Between a pipette's button cap and its plunger shaft stands this part. It carries up to 25 N of thumb force, and its foot is the plunger's measuring stop. Heights are from the foot.

- Shaft: M3, with a 7 × 0.5 mm washer under the foot. A second washer sits at 6, with an M3 locknut on it, tightened from above by socket.
- The foot lands on a flat ring, 8.4 mm inside and 12 mm outside.
- A nut of 11.9 mm bore surrounds the stem; its top reaches 29.5 at full press.
- The cap starts at 37. Inside it is ten-sided, 17.8 mm across corners, 6.5 mm deep and tapered 3°, with a 0.25 mm bead in its lowest 1.2 mm. It must snap on and come off by hand.
- Wiped with ethanol.
- Quantity: 50,000 a year.

The stem has to pass the 11.9 mm bore and still take mould draft. It starts at 11.2 mm and is 11.7 mm at height 29.5, which leaves 0.09 mm a side at full press.

It is hollow, so a socket reaches the locknut. The wall at the foot is 1.3 mm, and thumb force runs straight down it to the landing ring: 25 N on about 43 mm² is 0.6 MPa. The washers clamp a central boss 6 mm high. A groove round the boss, down to a 1.5 mm floor, avoids a thick lump that would sink.

The head is ten-sided and slightly smaller than the cap. Only two ramped nubs, on opposite flats, catch the cap's bead. The cap's skirt can then bow instead of stretching all round, and a pinch frees it. A small notch at the head's lower edge lets a blade prise it.

ABS is moulded with the head cored from below. The gate sits on a flat at one corner, clear of the cap.

CAD program (build123d, mm):

```python
"""Plunger knob."""

from math import cos, pi, radians, tan
from build123d import *

draft = 0.5
lean = tan(radians(draft))
gate_sink = 0.5  # a gate's vestige stays below the face round it
volume, cushion = 100, 1.5  # microlitres: the dose, and the stretch of the air that it hangs from
piston_d = 3.5
stroke = round((volume + cushion) / (pi / 4 * piston_d**2), 1)
blow_out = 3
shoulder_top = 97
stem_d, head_d, head_z, head_h, facets = 11.2, 17.8, 149, 6.5, 10
bead = 0.25
bead_h = 1.2
nub_w = 2.5
knob_bore = 8.6
knob_floor = 6
shaft_thread = 3
flange_t = 1.5
support_z = shoulder_top + blow_out
knob_z = support_z + flange_t + stroke
UP = (Align.CENTER, Align.CENTER, Align.MIN)


def level(z):
    return Plane.XY.offset(z)


def outline(*points, plane=Plane.XZ):
    """A closed profile; on the XZ plane its points are (radius, height), and a third number rounds that corner."""
    with BuildSketch(plane) as sketch:
        with BuildLine():
            Polyline(*[p[:2] for p in points], close=True)
        make_face()
        for x, y, radius in [p for p in points if len(p) == 3]:
            fillet(sketch.vertices().sort_by_distance((x, y, 0))[0], radius)
    return sketch.sketch


r, head, top = stem_d / 2, head_z - knob_z, head_z + head_h - knob_z
corner, hole_r, nub = head_d / 2 - bead - 0.05, shaft_thread / 2 + 0.05, head_d / 2 * cos(pi / facets)
with BuildPart() as knob:
    with BuildSketch(level(head + bead_h)) as section:
        RegularPolygon(corner, facets, rotation=90)
        split(bisect_by=Plane.XZ.offset(gate_sink - corner))  # flat for the gate on the rear corner, clear of the cap
    extrude(section.sketch, -bead_h)
    extrude(section.sketch, head_h - bead_h, taper=draft)
    # Two ramped nubs catch the cap's bead, so that its skirt only bows and a pinch pulls it off
    extrude(outline((nub, head + bead_h), (nub - 0.4, top - 2), (0.4 - nub, top - 2), (-nub, head + bead_h)), nub_w / 2, both=True)
    revolve(outline((head_d / 2 - 1.8, top), (head_d / 2, top - 1.5), (head_d / 2, top)), Axis.Z, mode=Mode.SUBTRACT)
    revolve(outline((0, head), (7.05, head), (6.95, head + 3.5), (0, head + 3.5)), Axis.Z, mode=Mode.SUBTRACT)
    with Locations((0, -head_d / 2 + 1, head)):  # notch, to prise the cap off
        Box(1.1, 3, 0.7, align=UP, mode=Mode.SUBTRACT)
    revolve(outline((0, 0), (r, 0), (r + lean * top, top), (0, top)), Axis.Z)  # the stem has draft
    revolve(outline((0, 0), (hole_r, 0), (hole_r, knob_floor), (3.1, knob_floor), (3.2, flange_t, 0.5),
                    (knob_bore / 2, flange_t, 0.5), (knob_bore / 2 + lean * top, top), (0, top)), Axis.Z, mode=Mode.SUBTRACT)

result = knob.part
```
